- Job: the top plate of a small robot, on which users mount their own boards and sensors with M3 screws.
- Datum: middle of the rear edge, y forward.
- It rests on five M3 spacers at (0, 85.5), (±33, 4.5) and (±20, 156) mm.
- Boards cover up to 100 x 120 mm and weigh 0.3 kg. Their hole spacings vary, and the pattern is revised yearly.
- The robot turns about (0, 104.5) in a lane 250 mm wide and is stored in a box 200 x 140 mm.
- Leads with plugs 2.54 mm square come up from below near the centre line.
- A hand may lean on it with 100 N. Dry indoor use.
- 10,000 a year.

Nobody knows which boards will be fitted, so the plate is full of openings: holes and slots 3.2 mm wide for M3, straight, slanted and hooked, many at a 6 mm pitch. Laser-cut 3 mm acrylic lets that pattern change with a new file.

The plate is 174 x 110 mm. It is at least 100 mm wide over 134 mm of its length, against the 120 asked. The rear corners are clipped by 15.5 x 29 mm, which cuts the turning circle from 236 to 223 mm. The front is an arc of 73 mm radius.

The rear and middle spacers have round holes; the two front ones sit in slots of the pattern. Four 6.4 mm holes on the centre line pass the small plugs, whose diagonal is 3.6 mm. Strength under a leaning hand is to be tested, as the slots weaken the sheet.

The model, in build123d:

```python
"""Upper deck. The mounting plate for the buyer's boards and sensors."""

import math
from build123d import *

SHEET = 3
DECK_L, DECK_W, NOSE_R = 174, 110, 73
REAR_W, CLIP_Y = 79, 29
NOSE_CENTRE = DECK_L - NOSE_R
NOSE_Y = NOSE_CENTRE + math.sqrt(NOSE_R**2 - (DECK_W / 2) ** 2)  # where the arch meets the sides
SLOT = 3.2  # holes and slots for M3
SHORT_SLOT, LONG_SLOT = 10.4, 13.2
REAR_POST, MIDDLE_POST = (33, 4.5), (0, 85.5)
UPPER_CORNER = 4
PATTERN_Y = 89.5
BAR_ROWS, BAR_STUB = (3.1, 11), 3
INNER_BAR, OUTER_BAR, EXTRA_STUB_X = (6.3, 25.4), (31, 49.7), 40
SQUARE_X, SQUARE_PITCH, SQUARE_Y, SQUARE_HALF, SQUARE_ARM = 27, 17, 22.3, 5.4, 2
DIAGONAL_X, DIAGONAL_PITCH, DIAGONAL_Y = 25.8, 10, 37.5
GRID_PITCH, GRID_Y, LADDER_X, COLUMN_X, COLUMN_OFFSET = 6, 59, 10, 26, 8.7
EDGE_SLOT = (47, 51.3)
WIRE_HOLE, WIRE_HOLES_Y = 6.4, (56, 123, 140, 158)
SPARE_HOLES, NOSE_HOLE_Y, NOSE_SLOT = ((40, 22.5), (39.5, 144)), 170, (40, 153)


def corners_at(sketch, points):
    return [v for v in sketch.vertices() if any(math.dist((v.X, v.Y), p) < 0.01 for p in points)]


def slot_path(points):
    """A round-ended slot along straight moves."""
    with BuildSketch(mode=Mode.PRIVATE) as slot:
        for a, b in zip(points, points[1:]):
            with Locations(((a[0] + b[0]) / 2, (a[1] + b[1]) / 2)):
                SlotCenterToCenter(math.dist(a, b), SLOT, rotation=math.degrees(math.atan2(b[1] - a[1], b[0] - a[0])))
    return slot.sketch


def deck_outline(half):
    """The arch, and the corners of the right side from the rear edge forward, mirrored."""
    with BuildSketch(mode=Mode.PRIVATE) as outline:
        with BuildLine():
            Polyline(*[(-x, y) for x, y in reversed(half)], *half)
            ThreePointArc(half[-1], (0, DECK_L), (-half[-1][0], half[-1][1]))
        make_face()
    return outline.sketch


def pattern_quarter():
    near, far = BAR_ROWS
    knee = SQUARE_HALF - SLOT / 2
    with BuildSketch(mode=Mode.PRIVATE) as elbow:
        add(slot_path([(-SQUARE_HALF, -SQUARE_ARM), (-SQUARE_HALF, knee - SLOT / 2)]))
        add(slot_path([(SLOT / 2 - knee, SQUARE_HALF), (SQUARE_ARM, SQUARE_HALF)]))
        Polygon((-knee, knee), (-knee, 0), (-knee - SLOT, 0), (-knee - SLOT, knee + SLOT), (0, knee + SLOT), (0, knee), align=None)
        fillet(corners_at(elbow, [(-knee - SLOT, knee + SLOT)]), SLOT)
    with BuildSketch(mode=Mode.PRIVATE) as quarter:
        for hooked, plain in (INNER_BAR, OUTER_BAR[::-1]):
            add(slot_path([(hooked, near + BAR_STUB), (hooked, near), (plain, near)]))
            add(slot_path([(plain, far - BAR_STUB), (plain, far), (hooked, far)]))
        with Locations((SQUARE_X, SQUARE_Y)), GridLocations(SQUARE_PITCH, 0, 3, 1):
            Circle(SLOT / 2)
        with Locations((SQUARE_X, SQUARE_Y)), GridLocations(SQUARE_PITCH, 0, 3, 1), PolarLocations(0, 2):
            add(elbow.sketch)
        with Locations((DIAGONAL_X, DIAGONAL_Y)), GridLocations(DIAGONAL_PITCH, 0, 5, 1):
            SlotOverall(LONG_SLOT, SLOT, rotation=-45)
        with Locations((LADDER_X, GRID_Y)), GridLocations(0, GRID_PITCH, 1, 5):
            SlotOverall(SHORT_SLOT, SLOT)
        with Locations((COLUMN_X, GRID_Y)):
            with GridLocations(GRID_PITCH, 0, 3, 1):
                Circle(SLOT / 2)
            with GridLocations(GRID_PITCH, 2 * COLUMN_OFFSET, 3, 2):
                SlotOverall(SHORT_SLOT, SLOT, rotation=90)
        with Locations(EDGE_SLOT), GridLocations(GRID_PITCH, 0, 2, 1):
            SlotOverall(LONG_SLOT, SLOT, rotation=90)
    return quarter.sketch


quarter = pattern_quarter()
with BuildSketch() as openings:
    with Locations((0, PATTERN_Y)):
        add(quarter)
    mirror(about=Plane.XZ.offset(-PATTERN_Y))
    add(slot_path([(EXTRA_STUB_X, PATTERN_Y + BAR_ROWS[0]), (EXTRA_STUB_X, PATTERN_Y + BAR_ROWS[0] + BAR_STUB)]))
    with Locations(NOSE_SLOT):
        SlotOverall(SHORT_SLOT, SLOT, rotation=90)
    with Locations(REAR_POST, *SPARE_HOLES):
        Circle(SLOT / 2)
    mirror(about=Plane.YZ)
    with Locations(MIDDLE_POST, (0, NOSE_HOLE_Y)):
        Circle(SLOT / 2)
    with Locations(*[(0, y) for y in WIRE_HOLES_Y]):
        Circle(WIRE_HOLE / 2)
with BuildPart() as deck:
    with BuildSketch() as plan:
        add(deck_outline([(REAR_W / 2, 0), (DECK_W / 2, CLIP_Y), (DECK_W / 2, NOSE_Y)]))
        fillet(plan.vertices(), UPPER_CORNER)
        add(openings.sketch, mode=Mode.SUBTRACT)
    extrude(amount=SHEET)

result = deck.part
```
